This cover closes a robot's oil-filled shoulder gear case and carries three shafts' outer bearings and a motor; positions are x/y in mm from the main shaft, x rearward and y down, with z outward from the case's floor. The case's sealed joint lies at z = 42, with M8 threads at 24/−114, −75/−89, −116/4, −68/94, 48/181, 108/217, 231/80 and 150/−22 and 8 mm pins at −10/137 and, relieved to a diamond, 200/22; three clamping holes, 13 mm wide at the joint, run right through the case at −28/−113, −102/54 and 176/−1, and the cover must shut them off from the oil; the case has solid bosses for jacking screws to push on at 64/193 and 71/−91; gears turn up to z = 58, and from z = 60 stand bearings 68 × 15 at 0/0, 42 × 15 at 71.3/90.2 and 35 × 11 at 155/83.3, loaded with 5, 4.5 and 2 kN. The motor, with 70 mm pilot, O-ring and M6 screws on a 126 mm circle at 103°, 153°, 283° and 333°, seats at 162/158, z = 78; oil must be filled and vented here, 6 mm setting pins are drawn out at 67/−18 and 82/49, and 1,200 are needed yearly.

The cover fixes gear centres, so it must be stiff, damp noise and hold its bores. Grey iron does this, and sand casting suits a shell about 370 × 360 mm at 1,200 a year. Joint face, pin holes and bearing seats are machined in one clamping, so they agree with each other.

- **Shell:** the roof is 10 mm thick, from z = 60 to 70. An 18 mm radius inside leaves a thick shoulder that feeds the screw bosses as they freeze. Three blind bosses shut off the case's clamping holes.
- **Bearing seats:** push fits in bosses. The two larger ones are 0.5 mm deeper than their bearings, for shims; the small one leaves 0.3 mm of end play.
- **Screws:** heads are sunk 15 mm and leave 13 mm of iron under four of them. The other four holes also clamp the casting on the mill and are counterbored 13 mm wide from the joint, which leaves 6.5 mm. There a preload of about 17 kN shears π × 13 × 6.5 = 265 mm² at 64 MPa, which grey iron bears.
- **Motor:** a faced pad with a 70 mm bore and an O-ring groove.
- **Oil:** two M14 × 1.5 ports, the vent high up, 90 mm above the main shaft.
- **Service:** two M6 jacking threads break the sealed joint, and the setting pins leave through M10 × 1 holes that are plugged afterwards.

The model, in build123d:

```python
"""Far cover."""

import math
from collections import defaultdict, namedtuple
from build123d import *

Z = Vector(0, 0, 1)
Holes = namedtuple("Holes", "mouths way steps")
Teeth = namedtuple("Teeth", "module count start end thin")  # thin: its share of the backlash
Scissor = namedtuple("Scissor", "wheel pinion end hub springs radius")  # end: of the ring's teeth; radius: of the circle of springs
Bearing = namedtuple("Bearing", "bore outside width grams kind inset", defaults=("deep groove ball bearing", 0))  # inset: of the outer ring's faces
Motor = namedtuple("Motor", "body pilot shaft screw screw_circle flange box cap_at cap_height cap_screws sockets slide")
PITCH = {2.5: 0.45, 3: 0.5, 4: 0.7, 5: 0.8, 6: 1, 8: 1.25, 10: 1.5, 12: 1.75, 14: 1.5, 16: 2}
OIL_THREAD, PLUG_SEAT = 14, 2  # fine pitch, as DIN 908 asks; depth of the spot face
CLEAR = {3: 3.4, 4: 4.5, 5: 5.5, 6: 6.6, 8: 9, 10: 11, 12: 13.5, 16: 17.5}
COUNTERBORE = {4: 8, 5: 10, 6: 11, 8: 15, 10: 18, 16: 26}


def polar(radius, angle, about=(0, 0)):
    return about[0] + radius * math.cos(math.radians(angle)), about[1] + radius * math.sin(math.radians(angle))


def bearing_of(point):
    return math.degrees(math.atan2(point[1], point[0]))


def corner(radius, other, distance, side):
    """The point at radius from the origin and at distance from other, to that side of it."""
    far = math.hypot(*other)
    return polar(radius, bearing_of(other) + side * math.degrees(math.acos((radius**2 + far**2 - distance**2) / (2 * radius * far))))


def band_normal(a, b):
    """The outward direction of a band that runs counter-clockwise from one circle (x, y, radius) to the next."""
    return bearing_of((b[0] - a[0], b[1] - a[1])) - math.degrees(math.acos((a[2] - b[2]) / math.dist(a[:2], b[:2])))


def centres(pinion, wheel):
    return pinion.module * (pinion.count + wheel.count) / 2


def tapped(size, depth):
    return [("tap", size, depth), ("drill", round(size - PITCH[size] + 0.01, 1), depth + 2.5 * PITCH[size])]


def cleared(size, depth, sunk=0):
    return [("sink", COUNTERBORE[size], sunk)] * bool(sunk) + [("drill", CLEAR[size], depth)]


def reamed(size, depth):
    return [("ream", size, depth), ("drill", size - (0.2 if size <= 13 else 0.5), depth + 1)]


def clamping(depth, diameter=6.6):
    """A hole for a screw that holds a casting on the mill, its head under the joint face."""
    return [("drill", 13, 6.5), ("drill", diameter, depth)]


def on_z(points, z):
    return [(a, b, z) for a, b in points]


STOCK = 3  # machining stock on sand castings
SEALED = "deep groove ball bearing with two lip seals (2RS)"
BEARINGS = {
    "608": Bearing(8, 22, 7, 12), "6000": Bearing(10, 26, 8, 19), "6001": Bearing(12, 28, 8, 22), "6901": Bearing(12, 24, 6, 11),
    "6802": Bearing(15, 24, 5, 7), "6202": Bearing(15, 35, 11, 45), "6008": Bearing(40, 68, 15, 190, SEALED),
    "61807": Bearing(35, 47, 7, 29, SEALED), "61815": Bearing(75, 95, 10, 150, SEALED), "61816": Bearing(80, 100, 10, 155),
    "61818": Bearing(90, 115, 13, 280), "32004": Bearing(20, 42, 15, 98, "tapered roller bearing"),
    "7202": Bearing(15, 35, 11, 45, "angular contact ball bearing"), "71904": Bearing(20, 37, 9, 36, "angular contact ball bearing"),
    "GE12": Bearing(12, 22, 10, 17, "spherical plain bearing", 1.5), "GE25": Bearing(25, 42, 20, 120, "sealed PTFE-lined spherical plain bearing", 2),
}
SEAT_PRESS = 0.02
SHIM = 0.5  # chosen at assembly, to set the bearings of a shaft or the mesh of a bevel gear


def tight(name):
    """The bore that a bearing's outer ring is pressed into; a small ring bears half the interference."""
    outside = BEARINGS[name].outside
    return outside - (SEAT_PRESS if outside > 30 else SEAT_PRESS / 2)


CHAMBER, COVER_JOINT, COVER_FACE, MOTOR_SEAT, COVER_BOSS = 60, 42, 70, 78, 81
MOTOR_TEETH, FIRST_WHEEL_TEETH = Teeth(1.25, 20, 3, 23, 0.05), Teeth(1.25, 100, 4, 16, 0.05)
FIRST_TEETH, SECOND_WHEEL_TEETH = Teeth(1.5, 18, 38, 58, 0.05), Teeth(1.5, 94, 41, 52, 0.05)
SECOND_TEETH, OUTPUT_TEETH = Teeth(2, 17, 1, 40, 0.04), Teeth(2, 98, 2, 32, 0.04)
SECOND_SCISSOR, OUTPUT_SCISSOR = Scissor(SECOND_WHEEL_TEETH, FIRST_TEETH, 58, 45, 3, 56), Scissor(OUTPUT_TEETH, SECOND_TEETH, 39, 100, 12, 82)
SETTING_INSET = 13
ACCESS_THREAD = 10
ACCESS_PITCH = 1
SIDE_ACCESS = (15, 75)
SIDE_MOTOR = (162, -158)
SIDE_FIRST = corner(176, SIDE_MOTOR, centres(MOTOR_TEETH, FIRST_WHEEL_TEETH), 1)
SIDE_SECOND = corner(centres(SECOND_TEETH, OUTPUT_TEETH), SIDE_FIRST, centres(FIRST_TEETH, SECOND_WHEEL_TEETH), -1)


def access_spots(angles, second):
    return [polar(scissor.radius - SETTING_INSET, angle, about) for scissor, angle, about in zip((OUTPUT_SCISSOR, SECOND_SCISSOR), angles, ((0, 0), second))]


def access_holes(spots, floor=0):
    """Through the wall over the gear chamber."""
    return Holes(on_z(spots, floor + COVER_FACE + 2), -Z, [("tap", ACCESS_THREAD, 15), ("drill", ACCESS_THREAD - ACCESS_PITCH, 18)])


MAIN_MOTOR = Motor(104, 70, 11, 6, 126, 10, [(0, 0, 56), (85, -22, 14), (85, 22, 14)], 122, 18, [(-34, 35), (-34, -35), (91, 0)], [(78, -13), (78, 13)], 0)
MOTOR_SCREW_ANGLES = (65, 115, 245, 295)
SIDE_MOTOR_TURN = -38
O_RING_GROOVE = (75.4, 1.5)


def motor_screws(motor, about=(0, 0), turn=0):
    return [polar(motor.screw_circle / 2, turn + angle, about) for angle in MOTOR_SCREW_ANGLES]


CASE_WALL = 10
SCREW_BOSS = 20
CASE = [(0, 0, 128), (110, -180, 50), (*SIDE_MOTOR, 74), (*SIDE_FIRST, 88)]
CASE_SCREWS = [*(polar(116, a) for a in (78, 130, 182, 234)), (48, -181), (108, -217), (231, -80), (150, 22)]
CASE_DOWELS, FILLER = [(-10, -137), (200, -22)], (-66, 52)
JACKING = [(64, -193), polar(116, 52)]  # two threads in each cover break its sealed joint
BREATHER = (0, 90)  # the three gearboxes share one filling of oil, which is vented through the far cover
SPOOL_PADS = [(4, 70), (52, 58), (46, -32)]


def seat(name, sliding=False, spare=0):
    """A blind seat for a bearing, with a relief under its inner ring. sliding: the outer ring is a push fit; spare: depth for a shim, or end play."""
    bearing = BEARINGS[name]
    return [("bore", bearing.outside if sliding else tight(name), bearing.width + spare),
            ("pocket", bearing.outside - (6 if bearing.outside > 30 else 4), bearing.width + spare + 1)]


CASE_CLAMPS = [polar(116, 104), polar(116, 208), (176, 1)]


def handed(points, hand):
    return [(x, hand * y) for x, y in points]


def oil_ports(hand):
    return [FILLER] + [BREATHER] * (hand < 0)


def cover_clamps(hand):
    return Holes(on_z(handed(CASE_SCREWS[1::2], hand), COVER_JOINT), Z, clamping(29, CLEAR[8]))


def jacking_threads(hand):
    return Holes(on_z(handed(JACKING, hand), COVER_JOINT), Z, tapped(6, COVER_FACE - COVER_JOINT + 2))


def cover_access(hand):
    return handed(access_spots(SIDE_ACCESS, SIDE_SECOND), hand)


def cover_inner_holes(hand):
    return [
        Holes([(0, 0, CHAMBER)], Z, seat("6008", sliding=True, spare=SHIM)),
        Holes(on_z(handed([SIDE_SECOND], hand), CHAMBER), Z, seat("32004", sliding=True, spare=SHIM)),
        Holes(on_z(handed([SIDE_FIRST], hand), CHAMBER), Z, seat("6202", sliding=True, spare=0.3)),
        Holes(on_z(handed([SIDE_MOTOR], hand), CHAMBER), Z, [("bore", MAIN_MOTOR.pilot, 20.5)]),
        Holes(on_z(handed(CASE_DOWELS, hand), COVER_JOINT), Z, reamed(8, 11)),
    ]


def cover_outer_holes(hand):
    holes = [
        Holes(on_z(handed([SIDE_MOTOR], hand), MOTOR_SEAT + 2), -Z, [("pocket", 150, 2), ("pocket", O_RING_GROOVE[0], 2 + O_RING_GROOVE[1])]),
        Holes(on_z(handed(CASE_SCREWS, hand), COVER_FACE), -Z, cleared(8, 29, 15)),
        Holes(on_z(handed(motor_screws(MAIN_MOTOR, SIDE_MOTOR, SIDE_MOTOR_TURN), hand), MOTOR_SEAT), -Z, tapped(6, 12)),
        Holes(on_z(handed(oil_ports(hand), hand), COVER_FACE + 3), -Z, [("sink", 22, PLUG_SEAT), *tapped(OIL_THREAD, 17)]),
    ]
    return holes + [Holes(on_z(SPOOL_PADS, COVER_BOSS + 1), -Z, tapped(8, 14))] * (hand > 0)


def wrapped(circles, grow=0, plane=Plane.XY):
    """The outline that a band takes round circles (x, y, radius), given counter-clockwise."""
    pairs = list(zip(circles, circles[1:] + circles[:1]))
    normals = [band_normal(a, b) for a, b in pairs]
    with BuildSketch(plane) as sketch:
        with BuildLine():
            for k, (a, b) in enumerate(pairs):
                sweep = (normals[k] - normals[k - 1]) % 360
                ThreePointArc([polar(a[2] + grow, normals[k - 1] + sweep * part, a) for part in (0, 0.5, 1)])
                Line(polar(a[2] + grow, normals[k], a), polar(b[2] + grow, normals[k], b))
        make_face()
    return sketch.sketch


def drafted(sketch, way, height, angle=1.5, edge=0):
    """A sketch drawn up along way with draft, its far edge rounded."""
    with BuildPart() as part:
        extrude(sketch, height, dir=way)
        walls = [face for face in part.faces() if abs(face.normal_at().dot(way)) < 0.1]
        draft(walls, Plane(sketch.face().center(), z_dir=way), angle)
        if edge:
            fillet(part.faces().sort_by(Axis((0, 0, 0), way))[-1].edges(), edge)
    return part.part


def boss(diameter, foot, way, height, angle=0, edge=0, mode=Mode.ADD):
    """A round boss that stands on foot, with draft and a rounded top edge."""
    plane, top = Plane(foot, z_dir=way), diameter / 2 - height * math.tan(math.radians(angle))
    solid = Solid.make_cone(diameter / 2, top, height, plane) if angle else Solid.make_cylinder(diameter / 2, height, plane)
    add(solid.fillet(edge, [solid.edges().sort_by(Axis(foot, way))[-1]]) if edge else solid, mode=mode)


def block(xs, ys, zs, edge=0, mode=Mode.ADD):
    """A block between limits, its edges rounded."""
    solid = Solid.make_box(*(abs(b - a) for a, b in (xs, ys, zs)), Plane((min(xs), min(ys), min(zs))))
    add(solid.fillet(edge, solid.edges()) if edge else solid, mode=mode)


def blend(part, radius):
    """Rounds the inside corners of a casting."""
    sides, corners = defaultdict(list), []
    for face in part.faces():
        for edge in face.edges():
            sides[edge].append(face.normal_at(edge @ 0.5))
    for edge, normals in sides.items():
        if normals[0].dot(normals[-1]) < 0.9 and part.part.solid().is_inside(edge @ 0.5 + (normals[0] - normals[-1]).normalized() * 0.2):
            corners.append(edge)
    fillet(corners, radius)


def chamber(outline, way, depth, bosses, diameter, angle=1.5, edge=4):
    """The room of a gear case behind its outline, round the bosses of its screws."""
    with BuildPart() as part:
        add(drafted(outline, way, depth, angle, edge))
        for foot in bosses:
            boss(diameter, Vector(foot) - way, way, depth + 2, -angle, mode=Mode.SUBTRACT)
    return part.part


def lead_ins(holes):
    """The chamfered mouths of bored and reamed steps, as (diameter, depth of the mouth, size)."""
    found, above = [], (None, math.inf, 0)
    for step in holes.steps:
        if step[0] in ("bore", "ream") and above[1] - step[1] > 5.5 and step[1] >= 8:
            found.append((step[1], above[2], 0.5))
        above = step
    return found


def drill(*groups, chamfers=True):
    """Cuts groups of holes; a drilled one ends in the drill's point."""
    tools = []
    for holes in groups:
        points, top = [(0, -1)], -1
        mouths = {diameter: (depth, size) for diameter, depth, size in lead_ins(holes) if chamfers}
        for kind, diameter, depth in holes.steps:
            radius = diameter / 2
            if diameter in mouths:
                level, size = mouths[diameter]
                points += [(radius + size, top), (radius + size, level), (radius, level + size), (radius, depth)]
            elif kind == "countersink":
                points += [(radius, top), (radius, 0), (radius - depth, depth)]
            else:
                points += [(radius, top), (radius, depth)]
            top = depth + 0.3 * (diameter - holes.steps[-1][1]) * (kind == "drill")
        points.append((0, top + 0.3 * diameter * (kind == "drill")))
        points = [(round(r, 4), 0, round(z, 4)) for r, z in points]
        tool = Solid.revolve(Face(Wire.make_polygon(list(dict.fromkeys(points)))), 360, Axis.Z)
        tools += [Plane(mouth, z_dir=holes.way).location * tool for mouth in holes.mouths]
    add(tools, mode=Mode.SUBTRACT)


def side_cover_skin(hand):
    outline = [(x, hand * y, radius) for x, y, radius in CASE][::hand]
    parting = Plane.XY.offset(COVER_JOINT - STOCK)
    with BuildPart() as part:
        add(drafted(wrapped(outline, plane=parting), Z, COVER_FACE - COVER_JOINT + STOCK, 5, 16))
        ports = [(port, 32, COVER_FACE + 3) for port in oil_ports(hand)]
        for spot, diameter, top in (((0, 0), 92, COVER_BOSS), (SIDE_SECOND, 66, COVER_BOSS), (SIDE_FIRST, 52, MOTOR_SEAT - 1), *ports):
            boss(diameter, (spot[0], hand * spot[1], CHAMBER + 4), Z, top - CHAMBER - 4, 6, 2)
        boss(144, (SIDE_MOTOR[0], hand * SIDE_MOTOR[1], COVER_JOINT + 6), Z, MOTOR_SEAT - COVER_JOINT - 4, 2)
        for pad in SPOOL_PADS * (hand > 0):
            boss(26, (*pad, CHAMBER + 4), Z, COVER_BOSS - CHAMBER - 1, 6)
        blend(part, 2.5)
    return part.part


def side_cover_core(hand):
    """Its large edge radius leaves a thick shoulder round the cover, which feeds the screw bosses as they freeze."""
    mouth = COVER_JOINT - STOCK
    outline = wrapped([(x, hand * y, radius) for x, y, radius in CASE][::hand], -CASE_WALL, Plane.XY.offset(mouth))
    return chamber(outline, Z, CHAMBER - mouth, on_z(handed(CASE_SCREWS + CASE_DOWELS + CASE_CLAMPS + JACKING, hand), mouth), SCREW_BOSS + 2, 4, 18)


hand = -1

with BuildPart() as part:
    add(side_cover_skin(hand))
    add(side_cover_core(hand), mode=Mode.SUBTRACT)
    block((-300, 300), (-300, 300), (COVER_JOINT, COVER_BOSS + 1), mode=Mode.INTERSECT)
    drill(*cover_inner_holes(hand), cover_clamps(hand), jacking_threads(hand))
    drill(*cover_outer_holes(hand), access_holes(cover_access(hand)))

result = part.part
```
